On a hand drive of 0.25 mm a turn, this is the piece that the fingers turn and the eye reads, to 5 µm. It runs over a fixed 22 mm sleeve for 13 mm. At the zero reading its front edge stands 16.5 mm ahead of the sleeve's rear end, and it must stop there. A 17 mm nut ring sticks out 3 mm behind the sleeve. The spindle's 7.98 mm seat starts 3.5 mm behind the sleeve's end and runs 11.3 mm, with a 7.2 mm neck, 4 wide, centred 10.5 mm behind the sleeve's end. A rubber grip of 20.2 mm bore and 13.5 mm length is stretched on at the rear. The zero must be adjustable at any angle, and 0.05 N m is passed on. 300 a year.

Fifty divisions on a 0.25 mm thread read 5 µm each. At the 22.9 mm front edge they lie 1.4 mm apart, which the eye separates easily. The front 4 mm is coned, so the marks come close to the sleeve's scale; every fifth mark is longer.

The skirt's 22.2 mm bore clears the sleeve by 0.1 mm per side. Its inner shoulder, 16.5 mm from the edge, meets the sleeve's end at zero and is the stop. Behind it an 18 mm pocket, 3.5 deep, clears the nut ring.

The hub is bored 8 mm. One M3 set screw bears on the spindle's plain neck, so the thimble can be locked at any angle and any burr stays below the seat.

A 21 mm seat stretches the grip by 4 %. I turn the piece from 6061-T6, skirt and hub bore in one chucking so that the skirt doesn't rub, and mill the marks along the cone.

The part in CadQuery (millimetres):

```python
"""Thimble; origin in the middle of its front edge, Z toward the rear."""

import cadquery as cq

LEAD_IN = 0.3

DIVISIONS = 50  # 5 um each
SLEEVE_END = 83.5
SCALE_ZERO = 67
THIMBLE_D, THIMBLE_EDGE_D, THIMBLE_BORE, THIMBLE_CONE_L, THIMBLE_L = 24.4, 22.9, 22.2, 4, 31.5
THIMBLE_HUB = SLEEVE_END - SCALE_ZERO
FLUTE_CUTTER, FLUTE_DEPTH, FLUTE_L, LONG_FLUTE_L = 1, 0.08, 2, 3.5  # the thimble's ticks are shallow round flutes
GRIP_START = 18
GRIP_SEAT_D = 21
GRIP_CHAMFER = 0.5
SPINDLE_SEAT_D = 8
THIMBLE_SEAT, HUB_SCREW = 20, 27  # from the thimble's edge
SCREW_D, SCREW_DEPTH = 3, 7
NUT_ROOM_D = 18


def flute_radius(station):
    """Where the cutter's centre stands as it cuts a tick along the thimble's cone."""
    return (THIMBLE_EDGE_D + (THIMBLE_D - THIMBLE_EDGE_D) * station / THIMBLE_CONE_L + FLUTE_CUTTER) / 2 - FLUTE_DEPTH


thimble = (
    cq.Workplane("XZ")
    .polyline([
        (THIMBLE_BORE / 2, 0),
        (THIMBLE_EDGE_D / 2, 0),
        (THIMBLE_D / 2, THIMBLE_CONE_L),
        (THIMBLE_D / 2, GRIP_START),
        (GRIP_SEAT_D / 2, GRIP_START),
        (GRIP_SEAT_D / 2, THIMBLE_L - GRIP_CHAMFER),
        (GRIP_SEAT_D / 2 - GRIP_CHAMFER, THIMBLE_L),
        (SPINDLE_SEAT_D / 2, THIMBLE_L),
        (SPINDLE_SEAT_D / 2, THIMBLE_SEAT + LEAD_IN),
        (SPINDLE_SEAT_D / 2 + LEAD_IN, THIMBLE_SEAT),
        (NUT_ROOM_D / 2, THIMBLE_SEAT),
        (NUT_ROOM_D / 2, THIMBLE_HUB),
        (THIMBLE_BORE / 2, THIMBLE_HUB),
    ])
    .close()
    .revolve(360, (0, 0, 0), (0, 1, 0))
)

cutter = cq.Face.makeFromWires(
    cq.Wire.makeCircle(FLUTE_CUTTER / 2, cq.Vector(flute_radius(0), 0, 0), cq.Vector(0, 0, 1))
)
flutes = []
for k in range(DIVISIONS):
    length = FLUTE_L if k % 5 else LONG_FLUTE_L
    run = cq.Vector(flute_radius(length) - flute_radius(0), 0, length)
    flute = cq.Solid.extrudeLinear(cutter, run)
    flutes.append(flute.rotate(cq.Vector(0, 0, 0), cq.Vector(0, 0, 1), k * 360 / DIVISIONS))
thimble = thimble.cut(cq.Compound.makeCompound(flutes))

set_screw = (
    cq.Workplane("XZ", origin=(0, GRIP_SEAT_D / 2, HUB_SCREW))
    .circle(SCREW_D / 2)
    .extrude(SCREW_DEPTH)
)

result = thimble.cut(set_screw)
```
